One hundred a year are needed of the ring that holds the output bearing of a leg joint's drive and ties the drive to its supporting link, against a tilting moment of 500 N·m in walking. Distances run from the driven link's face, which turns past it: the bearing, 100 mm outside, lies at 4 to 17 mm; the motor housing's 100 mm spigot presses on its outer ring at 17 mm, and that housing's flange, 122 mm across, stands at 23 mm. Seen from the motor, with angles counted anticlockwise, eight M5 screws on a 110 mm circle come through that flange every 45° from 22.5°, two M3 at 55° and 235° hold the drive shut before fitting, and steel stop blocks sit on the front at 7° and 173°, each on two M5 13° apart on the same circle, taking 217 N·m.

The ring has to clamp the bearing and nothing else. Its 100 mm seat is 18.8 mm deep, while bearing and spigot together fill 19 mm. So 0.2 mm stays open between the two housings, and the screws' whole pull goes into the outer ring.

It is turned from 7075-T6 from both ends, 122 mm across and 21.8 mm long, then drilled. A 3 mm floor with a 92 mm bore backs the bearing, and the front face stays 1 mm clear of the moving link.

Under 500 N·m the most loaded of eight M5 sees 4 × 500 / (8 × 0.11), about 2.3 kN, well inside its preload. Four more M5 threads take the stop blocks at either position, so one drawing serves left and right legs. The two M3 heads sink 6 mm deep, out of the moving link's way.

CAD program (build123d, mm):

```python
"""Bearing housing 25."""

import math
from dataclasses import dataclass
from build123d import *

LEAD_IN = 0.5
PLAY = 0.2  # under a lid, or under a cap that clamps a bearing
CLEAR = {3: 3.4, 4: 4.5, 5: 5.5, 6: 6.6, 8: 9}
CAP_HEAD = {3: (5.5, 2.5), 4: (7, 3), 5: (8.5, 4), 6: (10, 5), 8: (13, 6)}  # ISO 4762: head, key


@dataclass(frozen=True)
class Gear:
    """The gear end of a cartridge. z = 0 is the circular spline's seat; the output lies toward -z, the motor toward +z."""

    name: str
    size: int
    ratio: int
    spline: tuple  # circular spline: outside, inside, width
    spline_screws: tuple  # head, thread, length, circle, count
    length: float  # from the seat to the flexspline's boss
    boss_d: float
    boss_screws: tuple  # thread, length, circle, count
    boss_dowels: tuple  # circle, count
    roller: tuple  # crossed roller bearing: bore, outside, width
    face: float  # z of the output face
    lip_z: float  # of the end of the lip that holds the crossed roller's inner ring
    output_circle: tuple  # circle, count of M6
    outside: float
    pilot: float  # in its link, H7
    pilot_end: float
    link_circle: float  # eight M5
    web_d: float  # of the recess in the motor housing's wall

    @property
    def roller_z(self):
        return self.face + OUTPUT_SPACER

    @property
    def spigot_z(self):
        return self.roller_z + self.roller[2]

    @property
    def flange_z(self):
        return self.spigot_z + SPIGOT_L

    @property
    def link_z(self):
        return self.flange_z + FLANGE_T

    @property
    def waist_z(self):
        return self.pilot_end + MOTOR_TAPER_L + 1


OUTPUT_SPACER = 4
SPIGOT_L = 6
FLANGE_T = 5
SMALL = Gear("25", 25, 120, (85, 64, 10), ("Cap", 4, 20, 75, 16), 37, 40, (6, 16, 30, 8), (33, 4), (70, 100, 13), -47, -16, (54, 6), 122, 98, 5, 110, 68)
CLOSING_ANGLE = 55
CLOSING_GRIP = 16
STOP_ANGLES = {"hip abduction": (214, 342.5), "hip rotation": (173, 367), "hip flexion": (10, 270), "knee": (173,)}
STOP_ARCS = {25: (27, 13), 32: (21, 10)}  # by size: of a block, and between its two screws
MOTOR_TAPER_L = 5
TOP = (Align.CENTER, Align.CENTER, Align.MAX)
WAYS = {"+X": (1, 0, 0), "-X": (-1, 0, 0), "+Y": (0, 1, 0), "-Y": (0, -1, 0), "+Z": (0, 0, 1), "-Z": (0, 0, -1)}


def across(axis, level):
    """The sketch plane across an axis. Its coordinates are (y, z) for X, (x, z) for Y and (x, y) for Z."""
    return {"X": Plane.YZ.offset(level), "Y": Plane.XZ.offset(-level), "Z": Plane.XY.offset(level)}[axis]


def polar(r, angle, centre=(0, 0)):
    return centre[0] + r * math.cos(math.radians(angle)), centre[1] + r * math.sin(math.radians(angle))


def bolt_circle(d, count, start=None):
    """Evenly spaced spots; without a start, +y lies midway between two of them."""
    start = 90 + 180 / count if start is None else start
    return [polar(d / 2, start + 360 * k / count) for k in range(count)]


def corner(before, at, after, r):
    """Start, middle and end of the arc that rounds a corner."""
    a, b = (before - at).normalized(), (after - at).normalized()
    half = math.radians(a.get_angle(b)) / 2
    return at + a * (r / math.tan(half)), at + (a + b).normalized() * (r / math.sin(half) - r), at + b * (r / math.tan(half))


def path(points, closed=False):
    """Lines and arcs through corners (u, v) or (u, v, radius)."""
    spots = [Vector(*p[:2]) for p in points]
    runs = [corner(spots[k - 1], spots[k], spots[(k + 1) % len(spots)], p[2]) if p[2:] and p[2] else (spots[k],) for k, p in enumerate(points)]
    edges = []
    for k, run in enumerate(runs):
        if len(run) == 3:
            edges.append(Edge.make_three_point_arc(*run))
        onward = runs[(k + 1) % len(runs)][0]
        if (closed or k < len(runs) - 1) and (onward - run[-1]).length > 1e-6:
            edges.append(Edge.make_line(run[-1], onward))
    return edges


def outline(points):
    face = Face(Wire(path(points, closed=True)))
    return face if face.normal_at().Z > 0 else Face(Wire(path(points[::-1], closed=True)))


def spun(section, at=Location(), mode=Mode.ADD):
    """Revolves a half section (radius, z) about the z of a place."""
    return revolve(at * (Plane.XZ * section), Axis.Z.located(at), mode=mode)


def turned(profile, at=Location(), mode=Mode.ADD):
    """Revolves the corners (diameter, z) or (diameter, z, chamfer)."""
    spots, points = [Vector(p[0] / 2, p[1]) for p in profile], []
    for k, p in enumerate(profile):
        ends = [spots[k] + (spots[j % len(spots)] - spots[k]).normalized() * p[2] for j in (k - 1, k + 1)] if p[2:] else [spots[k]]
        points += [(q.X, q.Y) for q in ends]
    return spun(outline(points), at, mode)


def seats(way, level, spots, frame=Location()):
    """Places on a face, each with its z pointing out of the face along the way."""
    return [frame * Plane(across(way[1], level).from_local_coords(tuple(s)), z_dir=WAYS[way]).location for s in spots]


def holes(places, d, depth):
    with Locations(*places):
        Cylinder(d / 2, depth, align=TOP, mode=Mode.SUBTRACT)


def stop_screws(gear, angle):
    return [polar(gear.link_circle / 2, angle + side * STOP_ARCS[gear.size][1] / 2) for side in (-1, 1)]


def closing_seats(gear, level):
    return seats("-Z", level, bolt_circle(gear.link_circle, 2, CLOSING_ANGLE))


def bearing_housing(gear, *joints):
    """Tapped for its link, and for the stop blocks of these joints on either leg. It stays clear of the motor housing, and bears on the outer ring alone."""
    seat, front, rear = gear.roller[1], gear.face + 1, gear.flange_z - PLAY
    spots = bolt_circle(gear.link_circle, 8)
    for angle in (either for joint in joints for angle in STOP_ANGLES[joint] for either in (angle, 180 - angle)):
        spots += [stop for stop in stop_screws(gear, angle) if all(math.dist(stop, spot) > 1 for spot in spots)]
    with BuildPart() as piece:
        turned([(seat - 8, front, 0.3), (gear.outside, front, LEAD_IN), (gear.outside, rear, LEAD_IN), (seat, rear, 1), (seat, gear.roller_z), (seat - 8, gear.roller_z)])
        holes(seats("+Z", rear, spots), 5, rear - front)
        holes(closing_seats(gear, front), CLEAR[3], rear - front)
        holes(closing_seats(gear, front), CAP_HEAD[3][0] + 0.7, gear.flange_z - CLOSING_GRIP - front)
    return piece.part


result = bearing_housing(SMALL, 'hip rotation', 'knee')
```
